Please design the push rod of a spray gun's air valve. The trigger presses on its front tip, and it lifts a valve head off its seat at the rear.

From the front tip, at rest:
- the guide begins at 11 mm and ends at about 24.3 mm, with holes of 3.1 and 3.03 mm;
- an O-ring for a 3 mm rod seals it within the guide;
- the plastic valve head is moulded round the last 6 mm, which end at 41.8 mm, and must not pull off.

The rod travels 8.3 mm. The trigger's pad swings, so it slides over the tip as it pushes. If the gun is opened at 12 bar the push reaches 60 N, with up to 22 N across the tip. The air may be damp. Annual quantity 20,000; a million strokes each.

Damp air and an O-ring call for a smooth rod that does not rust, so I use 3 mm stainless 303 wire, ground, at one diameter throughout. That fits the guide and the seal with no step to cut the ring, and only the ends need turning.

The front tip is a full 1.5 mm radius. The pad changes its angle as it swings, and a round tip gives it no edge to catch on.

The side force bends the rod where it enters the guide: 22 N x 11 mm over 2.65 mm³ is 91 MPa, which 303 carries easily.

At the rear, a groove 1.3 mm wide and 2.2 mm in diameter lies 2 mm from the end. The moulded head flows into it and is locked along the rod. The end is chamfered. Overall length is 41.8 mm.

CAD program (CadQuery, mm):

```python
"""Valve stem."""

from math import cos, radians
import cadquery as cq

VALVE_X = 50.5
WIRE = 3  # diameter of the rod
WIRE_KEY = (2.2, 2, 1.3)  # groove that keys the moulded valve head: root diameter, distance from the rear end, width
HOUSING_L = 21
VALVE_SEAT = (6.8, 7.4, -9.5)
POPPET_NOSE = 5
POPPET_HOLE = 6
PAD_LEAN = 12
PAD_X = 34.5
STEM_X = PAD_X + WIRE / 2 / cos(radians(PAD_LEAN)) - WIRE / 2
POPPET_X = VALVE_X + HOUSING_L - (VALVE_SEAT[1] - POPPET_NOSE) / 2
STEM_L = POPPET_X + POPPET_HOLE - STEM_X


def groove(d, root, z, width):
    """A ring that cuts a groove from z upward in a shaft of diameter d."""
    return cq.Workplane("XY", origin=(0, 0, z)).circle(d).circle(root / 2).extrude(width)


root, back, wide = WIRE_KEY
result = (
    cq.Workplane("XY")
    .circle(WIRE / 2)
    .extrude(STEM_L)
    .faces(">Z")
    .edges()
    .chamfer(0.3)
    .faces("<Z")
    .edges()
    .fillet(WIRE / 2 - 0.001)
    .cut(groove(WIRE, root, STEM_L - back - wide, wide))
)
```
